Link the two levers of a mower deck's lift so that front and rear rise together.

From the front pin as datum, the rear pin is 520 mm behind, at the same height. Both are 12 mm shoulder screws, screwed into levers that swing 28 degrees each way in parallel. Each shoulder gives 10 mm between the lever's face and the screw's head, and the link must turn freely in that gap.

The deck's weight normally pushes the link with about 840 N. With the deck snagged at the rear and the actuator at its peak, the push reaches 5.9 kN.

It works above a mowing deck, in dust and wet clippings, and moves when the cutting height changes and each time the deck rides up over a hump. 300 a year.

The load is a push, so buckling decides, and the 10 mm gap limits the thickness. I use a flat bar of 8 mm S235, which leaves 2 mm of side play.

It is 30 mm wide all along. Over 520 mm with pinned ends it buckles at π² × 210,000 × 1280 / 520² = 9.8 kN. That is two thirds above the stalled load, and nearly twelve times the working one. A 6 mm bar would buckle at 4.1 kN and fail at a snag.

A bar narrowed to 20 mm between the eyes wouldn't surely survive a snag either. It buckles at 6.5 kN, but that holds only if it is perfectly straight. With a bow of 1 mm, 5.9 kN bends it out to about 10 mm and stresses it to over 300 MPa, and S235 yields at 235. At 30 mm, the same bow grows to only 2.5 mm and gives about 70 MPa.

The ends are rounded about 12.2 mm holes, so 142 mm² of steel is left beside each pin. That makes 42 MPa if the load ever reverses.

There are no bushes: the link moves often on rough ground, but its working load presses on each pin with only 840 / (12 × 8) = 9 MPa, and a little wear at the pins hardly changes the deck's level. The outline is laser-cut, and the eyes are drilled afterwards for a smooth round bore. Then it is coated.

The part in FreeCAD (millimetres):

```python
"""Tie bar, lying along X. The origin is midway between the pins, on the face toward the levers; the front pin is at x = 260."""

import FreeCAD as App
import Part
from FreeCAD import Vector

SIDES = (-1, 1)
LINK_T = 8
LIFT_YS = (200, -320)
EYE_D = 12.2

span = LIFT_YS[0] - LIFT_YS[1]
x = span / 2
r = 30 / 2  # full width all along, so that a slightly bowed bar survives a snag
outline = Part.Wire([
    Part.LineSegment(Vector(-x, -r, 0), Vector(x, -r, 0)).toShape(),
    Part.Arc(Vector(x, -r, 0), Vector(x + r, 0, 0), Vector(x, r, 0)).toShape(),
    Part.LineSegment(Vector(x, r, 0), Vector(-x, r, 0)).toShape(),
    Part.Arc(Vector(-x, r, 0), Vector(-x - r, 0, 0), Vector(-x, -r, 0)).toShape(),
])
bar = Part.Face(outline).extrude(Vector(0, 0, LINK_T))
for s in SIDES:
    bar = bar.cut(Part.makeCylinder(EYE_D / 2, LINK_T + 2, Vector(s * span / 2, 0, -1)))

result = bar
Part.show(result)
```
